A robot's electronics slide out of its base on one carrier. x runs forward from the rear panel's inner face, y from the middle, z up from the rails.

- Rails: 155.3 mm between guides.
- Panel screws, M4: y ±58, z 91 and 109.
- Six drives, 76 x 111 x 30 mm and 0.3 kg, cooled through their backs: three a side, at x 117, 197 and 277; M4 at z 20 and 109.
- A motor 80 mm square hangs between them at x 140, down to z 69.
- Supply board: M3 on 131 x 73 mm, centred at x 174.
- Modules, M3: (62, ±50), (36, ±54), (89, -33) and (89, 5).
- Earth screws, M4: (17, -62), (83, 36), (93, 36).
- Cable clips, M4: x 306, z 136, both sides.
- It must conduct heat and earth current.
- 300 a year.

The drives need large metal faces, and the motor needs a free lane between them. A U-shaped tray gives both: the drives stand on its walls, and the supply board and modules on its floor. I bend it from 3.04 mm 5052, which takes a bend radius equal to its thickness, and leave it bare for heat and earth.

It is 148 mm wide inside. Two drives of 30 mm leave 88 mm, so the motor has 4 mm on each side. Outside it measures 154.1 mm, which leaves 0.6 mm at each rail guide.

The walls are 119 mm high and 308 long. Two ears at the front rise to z 143 for the cable clips. At the rear, each wall has a lip 30 mm high, bent inward behind the panel. Its holes are 5.5 mm for M4, to take up bending error.

Lips and ears lie beyond the floor's ends, so the press tool has room. The lips are bent first, then the walls.

CAD program (build123d, mm):

```python
"""Drawer tray. Here the panel's inner face is at x = -250 and the tray rests on the rails at z = 22: the brief's x is 250 more, and its z 22 less."""

import math
from collections import namedtuple
from build123d import *

CLEAR = {2: 2.4, 2.5: 2.9, 3: 3.4, 4: 4.5, 5: 5.5, 6: 6.6, 10: 11}


def polar(r, angle, centre=(0, 0)):
    return centre[0] + r * math.cos(math.radians(angle)), centre[1] + r * math.sin(math.radians(angle))


def bolt_circle(pcd, count, start=0, centre=(0, 0), skip=()):
    return [polar(pcd / 2, start + 360 * k / count, centre) for k in range(count) if k not in skip]


def grid(us, vs):
    return [(u, v) for u in us for v in vs]


def shifted(spots, by):
    return [(u + by[0], v + by[1]) for u, v in spots]


PANEL_X = -250
TRAY_T, TRAY_Z, TRAY_HALF, TRAY_FRONT, TRAY_TOP, EAR_TOP = 3.04, 22, 74, 68, 141, 165
TRAY_REAR = PANEL_X + 10
TRAY_END = 42
TRAY_CLIP = (56, 158)
LIP_EDGE, LIP_Z, LIP_SCREWS = 51, (107, 137), grid((-58, 58), (113, 131))
DRIVE_Z = 30
DRIVE_SCREWS = grid((0,), (12, 101))
DRIVE_SPOTS = [(x, -1) for x in (27, -53, -133)] + [(x, 1) for x in (-133, -53, 27)]
Unit = namedtuple("Unit", "length width height spots turn")
CONVERTER, RESISTOR, RECTIFIER = Unit(92, 28, 28, [(-188, 0)], 90), Unit(100, 20, 13, [(-214, 0)], 90), Unit(30, 20, 12, [(-161, -14)], 90)
LUG_L = 8
TRAY_EARTHS = {"inlet": (-233, -62), "drawer": (-157, 36), "24 V": (-167, 36)}
SUPPLY_BOARD = (140, 82)
SUPPLY_X = -76
BOARD_MARGIN = 4.5


def lug_screws(u):
    return [spot for centre in u.spots for spot in bolt_circle(u.length + LUG_L, 2, u.turn, centre)]


def board_holes(size, centre=(0, 0)):
    return grid(*((c - s / 2 + BOARD_MARGIN, c + s / 2 - BOARD_MARGIN) for s, c in zip(size, centre)))


def flange(corners, *holes):
    """A flat of a bent piece. Its first two corners lie on the bend, and the others are rounded; holes are (spots, diameter)."""
    with BuildSketch() as flat:
        Polygon(*corners, align=None)
        fillet([v for v in flat.vertices() if min(math.dist((v.X, v.Y), end) for end in corners[:2]) > 0.01], 2)
        for spots, d in holes:
            with Locations(*spots):
                Circle(d / 2, mode=Mode.SUBTRACT)
    return flat.sketch


def quarter_bend(t, width):
    """Along y, from a flat on z = 0 that comes from -x, up to one that ends on x = 0. Its inside radius is the thickness."""
    with BuildPart() as bend:
        with BuildSketch(Plane.XZ), Locations((-2 * t, 2 * t)):
            Circle(2 * t)
            Circle(t, mode=Mode.SUBTRACT)
            Rectangle(2 * t, 2 * t, align=(Align.MIN, Align.MAX), mode=Mode.INTERSECT)
        extrude(amount=width / 2, both=True)
    return bend.part


def tray_floor():
    with BuildSketch() as floor:
        with Locations(((TRAY_REAR + TRAY_END) / 2, 0)):
            Rectangle(TRAY_END - TRAY_REAR, 2 * (TRAY_HALF - TRAY_T))
        with Locations(*board_holes(SUPPLY_BOARD, (SUPPLY_X, 0)), *(spot for u in (CONVERTER, RESISTOR, RECTIFIER) for spot in lug_screws(u))):
            Circle(CLEAR[3] / 2, mode=Mode.SUBTRACT)
        with Locations(*TRAY_EARTHS.values()):
            Circle(CLEAR[4] / 2, mode=Mode.SUBTRACT)
    return floor.sketch


def tray_wall():
    """x, and the height."""
    low, screws = TRAY_Z + 2 * TRAY_T, [spot for x, _ in DRIVE_SPOTS[:3] for spot in shifted(DRIVE_SCREWS, (x, DRIVE_Z))]
    with BuildSketch() as wall:
        ear = [(TRAY_FRONT, EAR_TOP), (TRAY_END + 6, EAR_TOP), (TRAY_END + 6, TRAY_TOP)]
        add(flange([(TRAY_REAR, low), (TRAY_FRONT, low), *ear, (TRAY_REAR, TRAY_TOP)], ([*screws, TRAY_CLIP], CLEAR[4])))
        with Locations((PANEL_X + 2 * TRAY_T, LIP_Z[0])):
            Rectangle(2 * TRAY_T, LIP_Z[1] - LIP_Z[0], align=(Align.MIN, Align.MIN))
    return wall.sketch


def tray_lip():
    """y, and the height."""
    (z0, z1), y = LIP_Z, TRAY_HALF - TRAY_T
    return flange([(y, z0), (y, z1), (LIP_EDGE, z1), (LIP_EDGE, z0)], (LIP_SCREWS[2:], CLEAR[5]))


t, out = TRAY_T, TRAY_HALF + TRAY_T
with BuildPart() as tray:
    add(Pos((TRAY_REAR + TRAY_END) / 2, out, TRAY_Z) * Rot(0, 0, 90) * quarter_bend(t, TRAY_END - TRAY_REAR))
    extrude(Plane.XZ.offset(-TRAY_HALF) * tray_wall(), t, dir=(0, 1, 0))
    add(Plane((PANEL_X, out, sum(LIP_Z) / 2), (-1, 0, 0), (0, -1, 0)).location * quarter_bend(t, LIP_Z[1] - LIP_Z[0]))
    extrude(Plane.YZ.offset(PANEL_X) * tray_lip(), t, dir=(1, 0, 0))
    mirror(about=Plane.XZ)
    extrude(Plane.XY.offset(TRAY_Z) * tray_floor(), t, dir=(0, 0, 1))

result = tray.part
```
